- Rear wall of the tilting cradle under a welding positioner's table.
- It stands between two steel cheeks whose inner faces are 356 mm apart, and under a steel top plate. Here the cheeks reach 75 mm below that plate.
- The tilting torque, 600 N m rated and 1000 N m at peak, enters through one cheek only. The wall must help to keep the two cheeks in line.
- It also carries the outlet for 300 A of weld current: an insulated socket with an M24 thread 22 mm long, a 36 mm collar outside and a lock nut 6 mm thick inside. Its centre is midway between the cheeks and 37.5 mm below the top plate.
- People pull on the welding cable. Spatter and heat from the work above.
- 120 pieces a year.

Torque on one side tries to twist the cradle, so the wall is welded to both cheeks and the top plate and ties all three together. For that it fills the whole opening, 356 x 75 mm.

It is 8 mm S235, laser-cut, welded in, and painted with the cradle. The thickness suits both jobs. It welds well to heavier plate, and with the 6 mm nut it takes up 14 mm of the socket's 22 mm thread.

The only hole is 24.4 mm across, in the middle of the plate. That clears the M24 thread by 0.4 mm and leaves the 36 mm collar a seat almost 6 mm wide all round. The laser cuts it accurately enough, so the piece needs no machining. About 25 mm of plate remains above and below the hole.

The part in build123d (millimetres):

```python
"""Cradle back, lying on its outer face.

The origin is at the hole's centre, 37.5 mm below the top plate, and y points up to that plate.
CRADLE_LOW and CRADLE_UNDER are heights from the cradle's tilt axis.
"""

from build123d import *

CUT = Mode.SUBTRACT
LOW = (Align.CENTER, Align.CENTER, Align.MIN)
CUT_PLAY = 0.4  # a laser-cut hole over what it centres
STAND_T = 8
CRADLE_Y = 190
CRADLE_LOW = -10
CRADLE_UNDER = 65
CRADLE_T = 12
CRADLE_IN = CRADLE_Y - CRADLE_T
SOCKET_D = 24  # weld return socket 50-70


def block(width, depth, z0, z1, at=(0, 0), mode=Mode.ADD):
    with Locations((*at, z0)):
        Box(width, depth, z1 - z0, align=LOW, mode=mode)


def rod(d, z0, z1, at=(0, 0), mode=Mode.ADD):
    with Locations((*at, z0)):
        Cylinder(d / 2, z1 - z0, align=LOW, mode=mode)


def make_cradle_front():
    with BuildPart() as wall:
        block(2 * CRADLE_IN, CRADLE_UNDER - CRADLE_LOW, 0, STAND_T)
    return wall.part


with BuildPart() as wall:
    add(make_cradle_front())
    rod(SOCKET_D + CUT_PLAY, 0, STAND_T, mode=CUT)

result = wall.part
```
